When our spraying drone is packed for the road, each folded arm has to stay put beside the body. Please design the piece on the frame rail that keeps it there, and that lets go when someone pulls the arm by hand.

Datum: a point on the rail's flat outer face. The rail has two M5 threads, 1.5 and 14.5 mm below it. The folded arm carries a rubber sleeve, 47 mm in diameter and 25 mm long, whose centre comes to rest 106 mm out from the rail and 59.4 mm above the datum. It arrives from outside, moving level toward the rail, and its axis lies 11° off the rail's in plan. The hinge's own stop ends the travel.

The arm weighs about 3.3 kg; swaying on the road puts roughly 10 N m on its hinge, 184 mm from the sleeve. Four per aircraft, two of them mounted upside down, 1,200 a year. It sees sun, rain and pesticide.

Ten newton metres at 184 mm is 54 N at the sleeve, little enough for a snap fit with no moving part. The sleeve rides over a low hump and drops into a round seat behind it.

Acetal suits this: it springs back, slides on rubber and hardly swells in water. It must be a black, UV-stabilised grade, since plain acetal chalks and cracks in the sun. The shape is flat, so it is cut by water jet from 15.9 mm plate with no mould (a laser would melt and taper the edge of acetal this thick), and only the two screw holes are drilled.

The seat is 47.2 mm wide and 2 mm longer than a circle, because the sleeve crosses it at an angle. The hump overlaps the sleeve by 3 mm. I estimate that the sleeve presses the holder aside with 140 N on the hump's level crest, and that the hold peaks just before it, where the sleeve presses with 117 N and the contact leans 12°. Dry, at a coefficient of friction of about 0.55 (29°), that gives 117 N × tan 41° × 0.184 m = 19 N m at the hinge. In rain, at about 0.3 (17°), it drops to 117 N × tan 29° × 0.184 m = 12 N m, only just above the need, so this must be tested, wet as well as dry. Most of the hold is friction, which is why a lower hump won't do: with an overlap of 1.9 mm the sleeve presses with only 90 N, and the hold is about 11 N m dry but some 7 N m wet, which is 3 N m short. A hand still overcomes the 19 N m with 35 N at the motor, 540 mm from the hinge.

The stem is 23 mm deep where it leaves the foot, so that it doesn't simply bend away. The foot is 24 mm thick, with 6.6 mm holes for M5 screws: the play sets the seat against the folded arm.

The part in CadQuery (millimetres):

```python
"""Arm holder. The origin lies on one face of the plate; the brief's datum is at half its thickness, z = HOLDER_T / 2."""

import math
import cadquery as cq


def tan(angle):
    return math.tan(math.radians(angle))


CLEAR = {3: 3.4, 4: 4.5, 5: 5.5, 6: 6.6}  # clearance holes of metric screws
DECK_TILT, RAIL_TILT, DECK_RISE = 8.5, 10.5, 69
RAIL_ANGLE = DECK_TILT + RAIL_TILT
RAIL_W = 25.4
RAIL_IN = 140
RAIL_OUT = RAIL_IN + RAIL_W
HINGE_X, HINGE_Y, ARM_ANGLE, FOLD = 226, 187, 49, 120
PIN_Y = 30
BAND_X = 172
BAND_L = 25
BAND_D = 47
HOLDER_T, HOLDER_FOOT, HOLDER_STEM, HOLDER_HUMP, HOLDER_SCREWS = 15.875, 24, (6, 29), 3, (-1.5, -14.5)  # the hump's overlap holds the arm in rain too


def at(frame, *point):
    return (frame * cq.Location(point)).toTuple()[0]


ROOT_ARM = cq.Location((HINGE_X, HINGE_Y, 0), (0, 0, 1), ARM_ANGLE)  # the open arm's place and direction, from the middle of the aircraft's frame
FOLDED_BAND = at(ROOT_ARM * cq.Location((0, PIN_Y, 0), (0, 0, 1), FOLD), BAND_X + BAND_L / 2, -PIN_Y, 0)
HOLDER_X = round(FOLDED_BAND[0])


def flat_arm_holder():
    """x runs out from the rail, y toward the arm. The arm's rubber band springs the holder aside at the hump with 140 N, and the hump then draws the arm against its stop."""
    x, y = FOLDED_BAND[1] - RAIL_OUT, DECK_RISE - HOLDER_X * tan(RAIL_ANGLE)
    hump, (low, high) = y - BAND_D / 2 + HOLDER_HUMP, HOLDER_STEM
    # corners (x, y) or (x, y, radius)
    points = [
        (0, -22), (HOLDER_FOOT, -22, 2), (HOLDER_FOOT, low, 2), (66, low, 20), (x - 2, hump - 14, 12),
        (x + 23, hump - 10, 1.5), (x + 23, hump - 5, 1.5), (x + 13, hump, 3), (x, hump),
        (x - 14, y - 12), (x - 28, y - 12, 4), (56, high, 12), (0, high),
    ]
    plate = cq.Workplane("XY").polyline([p[:2] for p in points]).close().extrude(HOLDER_T)
    for p in points:
        if len(p) > 2:
            corner = cq.selectors.NearestToPointSelector((p[0], p[1], HOLDER_T / 2))
            plate = plate.edges("|Z").edges(corner).fillet(p[2])
    band = cq.Workplane("XY").center(x - 1, y).slot2D(2 + BAND_D + 0.2, BAND_D + 0.2).extrude(HOLDER_T)
    return plate.cut(band)


screws = (
    cq.Workplane("YZ")
    .pushPoints([(y, HOLDER_T / 2) for y in HOLDER_SCREWS])
    .circle(CLEAR[6] / 2)  # wide, to set the seat against the folded arm
    .extrude(HOLDER_FOOT)
)

result = flat_arm_holder().cut(screws)
```
